A sealed LED spot module, 37.8 mm in diameter and 10 mm thick, 12 V and 3 W, needs a body that holds it on the front of an upright panel on a boat's bow, in rain and spray. The panel is 3 mm thick and has a 16.4 mm hole; a 2 mm rubber ring goes between panel and body, a thin M16 x 1.5 nut 8 mm high sits behind, and a 3 mm lead runs back through the hole. The hole's centre is 39 mm above the surface below. Each boat has two lamps, 200 a year in all.

Everything about this piece is round, so it is turned from 6061-T6 bar, with no tool to pay for. Aluminium also carries the module's 3 W away to the air.

The front has a pocket 38 mm across and 12 mm deep. The module is glued in and sits 2 mm below the rim, which guards its glass from knocks. The rim is 44 mm across, which leaves a 3 mm wall round the pocket. Behind it the body narrows to 36 mm, where a flat shoulder presses the rubber ring.

An M16 x 1.5 neck, 15 mm long, passes the panel. Ring, panel and nut take up just under 13 mm of it. A relief 3 mm long and 13.6 mm across lets the thread run out before the shoulder, so that the shoulder seats fully. A 7 mm bore takes the 3 mm lead with room for its joint. The housing is anodised.

The part in build123d (millimetres):

```python
"""Lamp housing. z runs forward along the lamp's level axis, from the shoulder that presses the rubber ring."""

from build123d import *

LAMP_L = 56
LAMP_BACK_D = 36
LAMP_FRONT_D = 44
LAMP_NECK = 16
LED_D = 38
LED_L = 12


def bore(place, d, depth, above=0):
    """The room of a hole that goes down from place."""
    return place * Solid.make_cylinder(d / 2, depth + above, Plane.XY.offset(-depth))


LAMP_NECK_L, LAMP_RELIEF, LAMP_BORE = 15, (13.6, 3), 7


def lamp_outline():
    neck, relief = LAMP_NECK / 2, LAMP_RELIEF[0] / 2
    return [(neck - 1, -LAMP_NECK_L), (neck, 1 - LAMP_NECK_L), (neck, -LAMP_RELIEF[1]), (relief, -LAMP_RELIEF[1]), (relief, 0),
            (LAMP_BACK_D / 2, 0), (LAMP_FRONT_D / 2, LAMP_L - 14), (LAMP_FRONT_D / 2, LAMP_L - 0.5), (LAMP_FRONT_D / 2 - 0.5, LAMP_L)]


with BuildPart() as housing:
    with BuildSketch(Plane.XZ):
        Polygon((LAMP_BORE / 2, -LAMP_NECK_L), *lamp_outline(), (LAMP_BORE / 2, LAMP_L), align=None)
    revolve(axis=Axis.Z)
    add(bore(Pos(0, 0, LAMP_L), LED_D, LED_L), mode=Mode.SUBTRACT)

result = housing.part
```
